A robot joint swings in a fork. A geared motor drives it from one side; the part wanted here supports it on the other.

- Measure from the swing axis. A sealed ball bearing, 10 x 26 x 8 mm, with C4 internal clearance, sits on this axis. The link's stub axle slides in its bore.
- The part screws to the side of a base block, 40 mm wide, whose underside is 36 mm below the axis. Two M3 screws pass through both, 15.5 mm each side of the centre and 31.2 mm below the axis. Their socket heads, 3 mm high, must not stand proud.
- The bearing must not move toward the link, and must stay tight when the motor warms the part by 30 K.
- Radial load at the bearing: about 100 N.
- It is fitted last, by hand, over the axle.
- Quantity: six a year.

The bearing's 8 mm width sets the thickness. Plate of 9.53 mm takes the whole bearing and leaves a 1.5 mm lip toward the link, bored to 23 mm, as its stop. I use 6061 aluminium, laser-cut to a 40 mm wide foot with a round top, which leaves 7 mm of metal round the bearing.

Nothing but the fit holds the bearing outward, so the seat is bored 0.03 mm under size. Aluminium grows more than steel: 26 x 11e-6 x 30 = 0.009 mm, so about 0.02 mm of grip is left when warm. A plain transition fit could come loose.

The bearing goes in from the outer face, through a chamfered mouth. Counterbores 3.8 mm deep hide the screw heads and leave 5.7 mm of plate under them. The bore, the counterbores and the 3.4 mm screw holes need the mill: such narrow holes can't be laser-cut cleanly through plate this thick.

The part in CadQuery (millimetres):

```python
"""Cheek. The swing axis is the z axis, the face toward the link lies on z = 0, and the brief's "below" is -y."""

import cadquery as cq

THICK = 9.53
M3_CLEAR = 3.4
M3_COUNTERBORE = 6
LEAD_IN = 0.3
CHEEK_BEARING = (10, 26, 8)  # 6000-2RS C4
CHEEK_PRESS = 0.03  # seat R6: the fit alone keeps this bearing in, also when the motor has warmed the cheek
FORK_W = 40
FORK_LIFT = 3
FORK_H = 39
FORK_DROP = FORK_H - FORK_LIFT
FORK_SCREW_X, FORK_SCREW_Z = 15.5, 4.8
CHEEK_LIP_D, CHEEK_COUNTERBORE_H = 23, 3.8


def with_lead_in(d):
    """The sizes of a fitting hole with a chamfered mouth."""
    return dict(diameter=d, cskDiameter=d + 2 * LEAD_IN, cskAngle=90)


FOOT_HOLES = [(side * FORK_SCREW_X, FORK_SCREW_Z - FORK_DROP) for side in (-1, 1)]

_, outside, width = CHEEK_BEARING
cheek = (
    cq.Workplane("XY")
    .moveTo(-FORK_W / 2, 0)
    .threePointArc((0, FORK_W / 2), (FORK_W / 2, 0))
    .lineTo(FORK_W / 2, -FORK_DROP)
    .lineTo(-FORK_W / 2, -FORK_DROP)
    .close()
    .extrude(THICK)
    .faces(">Z")
    .workplane(origin=(0, 0, THICK))
    .pushPoints([(0, 0)])
    .hole(CHEEK_LIP_D)
    .pushPoints([(0, 0)])
    .cskHole(**with_lead_in(outside - CHEEK_PRESS), depth=width)
    .pushPoints(FOOT_HOLES)
    .cboreHole(M3_CLEAR, M3_COUNTERBORE, CHEEK_COUNTERBORE_H)
)

result = cheek
```
